On a motor's shaft, this part passes up to 61 N m from a sliding brake disc to the shaft; 4,000 are made a year. Counting rearward from a 38 mm shaft shoulder, it sits on a 30 mm seat with an 8 x 7 x 20 mm key centred at 12.5 mm and sunk 4 mm, and a ball bearing 62 mm across, its inner ring 40 mm over the land, follows at 25 mm. The disc is 2 mm thick and runs at 13.5 mm, with 34 inner teeth of module 2, 64.8 mm across their tips; it arrives blind from the rear, over the bearing, up to 0.9 mm off centre, and the place is dry but dusty from linings.

The hub also spaces the bearing from the shoulder, so it is 25 mm long, with a 40 mm nose that touches only the bearing's inner ring.

I turn it from C45 tube, broach the keyway and hob 34 teeth of module 2, 72 mm over the tips. If only a quarter of them bear, 61 N m at a 34 mm radius puts about 29 MPa on the flanks. The key has 12 mm of straight length and some 2.6 mm of height in the hub, and sees about 120 MPa, which C45 carries.

The disc comes on blind, so the teeth end toward the rear in a 45° cone, from tip to root. The root is 63 mm across, 0.9 mm a side less than the disc's tips, so a disc at its worst offset still slips over the end and is led to the middle. Full teeth run from 10 to 18.5 mm, on both sides of the disc's place.

The model, in FreeCAD:

```python
"""Brake hub."""

import math
import FreeCAD as App
import Part
from FreeCAD import Vector

REAR_BEARING = (30, 62, 16)
REAR_BEARING_AT = 103
HUB_KEY = (8, 7, 20, 4, 90.5)
HUB_KEYWAY = 3.3
SPLINE_MODULE = 2
SPLINE_TEETH = 34
HUB_AT, HUB_D, HUB_NOSE_D, HUB_NOSE_L, SPLINE_FROM = 78, 45, 40, 2, 10
HUB_L = REAR_BEARING_AT - HUB_AT
SPLINE_TO, SPLINE_LEAD_IN = HUB_L - HUB_NOSE_L, 2.25 * SPLINE_MODULE  # the teeth end in a cone, down to their root


def polar(radius, angle):
    return Vector(radius * math.cos(math.radians(angle)), radius * math.sin(math.radians(angle)), 0)


def spline_outline(play, root, tip):
    """Involute teeth between two radii, thickened by play; a tooth lies on +x."""
    pitch = SPLINE_MODULE * SPLINE_TEETH / 2
    base = pitch * math.cos(math.radians(20))

    def half(radius):
        roll = math.acos(min(base / radius, 1))
        return 90 / SPLINE_TEETH + math.degrees(play / 2 / pitch + math.tan(math.radians(20)) - math.tan(roll) + roll) - 20

    edges = []
    for k in range(SPLINE_TEETH):
        middle = 360 * k / SPLINE_TEETH
        rise, fall = ([polar(r, middle + side * half(r)) for r in (root, pitch, tip)] for side in (-1, 1))
        edges += [
            Part.Arc(*rise).toShape(),
            Part.LineSegment(rise[-1], fall[-1]).toShape(),
            Part.Arc(*reversed(fall)).toShape(),
            Part.LineSegment(fall[0], polar(root, middle + 360 / SPLINE_TEETH - half(root))).toShape(),
        ]
    return Part.Face(Part.Wire(edges))


SPLINE_R = SPLINE_MODULE * SPLINE_TEETH / 2
HUB_BORE = REAR_BEARING[0] + 0.04
SPLINE_TIP = SPLINE_R + SPLINE_MODULE
SPLINE_ROOT = SPLINE_TIP - SPLINE_LEAD_IN

bore, boss = HUB_BORE / 2, HUB_D / 2
spline = spline_outline(0, SPLINE_ROOT, SPLINE_TIP)
spline.translate(Vector(0, 0, SPLINE_FROM))
spline = spline.extrude(Vector(0, 0, SPLINE_TO - SPLINE_FROM))
# the cone lifts the disc to the middle as it comes on from the rear
spline_l = SPLINE_TO - SPLINE_FROM
spline = spline.common(Part.makeCone(
    SPLINE_ROOT + spline_l + 1, SPLINE_ROOT - 1, spline_l + 2, Vector(0, 0, SPLINE_FROM - 1),
))

hub = Part.makeCone(boss - 0.5, boss, 0.5).multiFuse([
    Part.makeCylinder(boss, SPLINE_TO - 0.5, Vector(0, 0, 0.5)),
    Part.makeCylinder(HUB_NOSE_D / 2, HUB_NOSE_L, Vector(0, 0, SPLINE_TO)),
    spline,
]).removeSplitter()
hub = hub.cut(Part.makeCylinder(bore, HUB_L + 2, Vector(0, 0, -1)))
hub = hub.cut(Part.makeCone(bore + 0.6, bore, 0.6))
hub = hub.cut(Part.makeBox(HUB_KEY[0], REAR_BEARING[0] / 2 + HUB_KEYWAY, HUB_L, Vector(-HUB_KEY[0] / 2, 0, 0)))

result = hub.removeSplitter()
Part.show(result)
```
